- Oil cylinder of a small coil-over damper; 4 a year. Distances run down from the upper eye's axis.
- Cap above: M14 x 1 inside, from 7.5 to 14; floor at 6. A rubber bladder's rim, 12.8 outside and 3.7 high, lies on that floor and must be squeezed by about a fifth.
- Spring collar: M14 x 1 inside, 3.5 high, set about 23 to 26.5. The spring below it is 14.4 inside.
- Piston: 10.4 diameter, 3 thick; its lower face moves from 18.5 to 27.5, where the body must stop it.
- Rod: 3 mm, leaving downward.
- Rod seal: two O-rings 3 x 1.5, then a guide 5.46 diameter, from 32.9 to 38.8.
- Seal cap below: M9 x 1 inside, shoulder at 30, 12.6 outside.
- Spring force up to 20 N; silicone oil; dust.

This is a cylinder with a thread at each end and a smooth bore, so it is turned. Free-cutting brass takes fine threads cleanly.

The M14 x 1 thread runs from 9 to 28 and serves both the cap and the collar, so ride height can be set along the part below the cap. The top face at 9 leaves the bladder's rim 3.0 of its 3.7: a squeeze of 19%.

The bore is 10.5, which gives the piston 0.05 all round. It ends at 27.5 in a floor 2 mm thick, and that floor is the droop stop. The rod passes it through a 3.2 hole.

From the other end, a 5.5 seat takes the O-rings and the start of the guide. It squeezes the rings from 1.5 to 1.25, or 17%. The nose outside it carries M9 x 1 for the seal cap. A relief, 7.7 in diameter, lets the cap screw up to the shoulder, and leaves a wall of 1.1.

The part in FreeCAD (millimetres):

```python
"""Damper body."""

import FreeCAD as App
import Part
from FreeCAD import Vector

DAMPER_THREAD, BODY_TOP, BODY_THREAD_END, BODY_D, BODY_STEP, BODY_END = 14, 9, 28, 12.6, 30, 36.3
NOSE_THREAD = 9
NOSE_RELIEF_D = 7.7
NOSE_RELIEF = 2
DAMPER_BORE = 10.5
BORE_END = 27.5
ROD_HOLE = 3.2
SEAL_D = 5.5
SEAL_TOP = 29.5


def hole(start, d, depth):
    return Part.makeCylinder(d / 2, depth, Vector(0, 0, start))


def turned(profile):
    """Revolves corners (radius, z) about z."""
    points = [Vector(r, 0, z) for r, z in profile]
    face = Part.Face(Part.makePolygon(points + points[:1]))
    return face.revolve(Vector(0, 0, 0), Vector(0, 0, 1), 360)


DAMPER_BODY = [(DAMPER_THREAD / 2 - 0.6, BODY_TOP), (DAMPER_THREAD / 2, BODY_TOP + 0.6), (DAMPER_THREAD / 2, BODY_THREAD_END - 0.7),
               (BODY_D / 2, BODY_THREAD_END),
               (BODY_D / 2, BODY_STEP), (NOSE_RELIEF_D / 2, BODY_STEP),
               (NOSE_RELIEF_D / 2, BODY_STEP + NOSE_RELIEF), (NOSE_THREAD / 2, BODY_STEP + NOSE_RELIEF),
               (NOSE_THREAD / 2, BODY_END - 0.6), (NOSE_THREAD / 2 - 0.6, BODY_END)]


def make_damper_body():
    body = turned([(0, BODY_TOP), *DAMPER_BODY, (0, BODY_END)])
    body = body.cut(hole(BODY_TOP, DAMPER_BORE, BORE_END - BODY_TOP))
    body = body.cut(hole(SEAL_TOP, SEAL_D, BODY_END - SEAL_TOP))
    body = body.cut(hole(BODY_TOP, ROD_HOLE, BODY_END - BODY_TOP))
    return body.removeSplitter()


result = make_damper_body()
Part.show(result)
```
